This hollow bolt clamps a pipe's eye to a vacuum pump's iron end plate and meters what flows through, in two places per pump: one passes oil, the other about 0.5 m³/h of outside air, with a check valve inside against oil blowing back. Measured down from the head's seat: a 1 mm copper ring, the eye from 1 to 11 mm (bore 10.1 mm, with a ring-shaped room centred at 6 mm), another copper ring, then an M10 × 1 thread from 12 mm, tapped 10 mm deep. For air, a 3.5 mm ball, a spring 3 mm across (0.064 N at 6.2 mm length) and a pressed brass bush 5 × 3 mm, flush with the tip, go in from below; the ball should yield at about 0.25 bar. Make 3,000 a year.

One bolt serves both places; for oil it simply stays empty. It is turned from free-cutting steel, cross-drilled and zinc plated, with a 14 mm hexagon head and 20 mm of shank, so 8 mm enters the plate.

The jet is a single 1 mm cross hole, 6 mm below the head, level with the eye's ring room. With vacuum behind it, air passes at 0.785 mm² × 199 m/s × 0.8, about 0.45 m³/h. The ring room lets the flow reach the jet at any angle in which the bolt ends up. The shank is necked to 8.5 mm from 2 to 9.5 mm.

From the tip, a 4.5 mm bore runs up to 9 mm below the head. The cone left by its drill is the ball's seat, so no extra cut is needed. The ball touches it on a circle of 1.8 mm, or 2.55 mm², and 0.064 N on that is 0.25 bar. A 1.5 mm way joins seat and jet. The bore's mouth is widened to 5 mm for the bush.

CAD program (FreeCAD, mm):

```python
"""Jet valve. A banjo bolt whose cross hole is the jet. With a ball on its seat it admits the ballast air; without, it meters the oil feed."""

import FreeCAD as App
import Part
from FreeCAD import Vector
from math import cos, pi, radians, sin, tan

UP = Vector(0, 0, 1)
RIGHT = Vector(1, 0, 0)
M10_FINE_D = 10
EYE_H = 10
RING_T = 1
JET_HEX, JET_HEX_H, JET_L, JET_WAIST_D, JET_WAIST = 14, 5, 20, 8.5, (-2, -9.5)  # hollow bolts M10 x 1
JET_D = 1
JET_Z = -RING_T - EYE_H / 2
JET_BORE = 4.5
JET_WAY = 1.5
JET_SEAT = -9
BUSH_D = 5
BUSH_L = 3


def spot_face(point, way, d, height=10):
    return Part.makeCylinder(d / 2, height, point, way)


def hexagon(flats, z0, z1):
    r = flats / 2 / cos(pi / 6)
    points = [Vector(r * cos(i * pi / 3), r * sin(i * pi / 3), z0) for i in range(6)]
    return Part.Face(Part.makePolygon(points + points[:1])).extrude(Vector(0, 0, z1 - z0))


jet = JET_D

r, (neck, runout) = M10_FINE_D / 2, JET_WAIST
head = hexagon(JET_HEX, 0, JET_HEX_H).common(
    Part.makeCone(JET_HEX / 2 - 0.3 + JET_HEX_H, JET_HEX / 2 - 0.3, JET_HEX_H)
)
bolt = head.multiFuse([
    Part.makeCylinder(r, -neck, Vector(0, 0, neck)),
    Part.makeCylinder(JET_WAIST_D / 2, neck - runout, Vector(0, 0, runout)),
    Part.makeCylinder(r, runout - (0.7 - JET_L), Vector(0, 0, 0.7 - JET_L)),
    Part.makeCone(r - 0.7, r, 0.7, Vector(0, 0, -JET_L)),
]).removeSplitter()

end = Vector(0, 0, -JET_L)
for tool in (
    Part.makeCylinder(JET_BORE / 2, JET_SEAT + JET_L, end),
    Part.makeCone(JET_BORE / 2, 0, JET_BORE / 2 / tan(radians(59)), Vector(0, 0, JET_SEAT)),
    spot_face(end, UP, BUSH_D, BUSH_L),
    spot_face(end, UP, JET_WAY, JET_L + JET_Z + 1),
    spot_face(Vector(0, 0, JET_Z), RIGHT, jet),
):
    bolt = bolt.cut(tool)

result = bolt.removeSplitter()
Part.show(result)
```
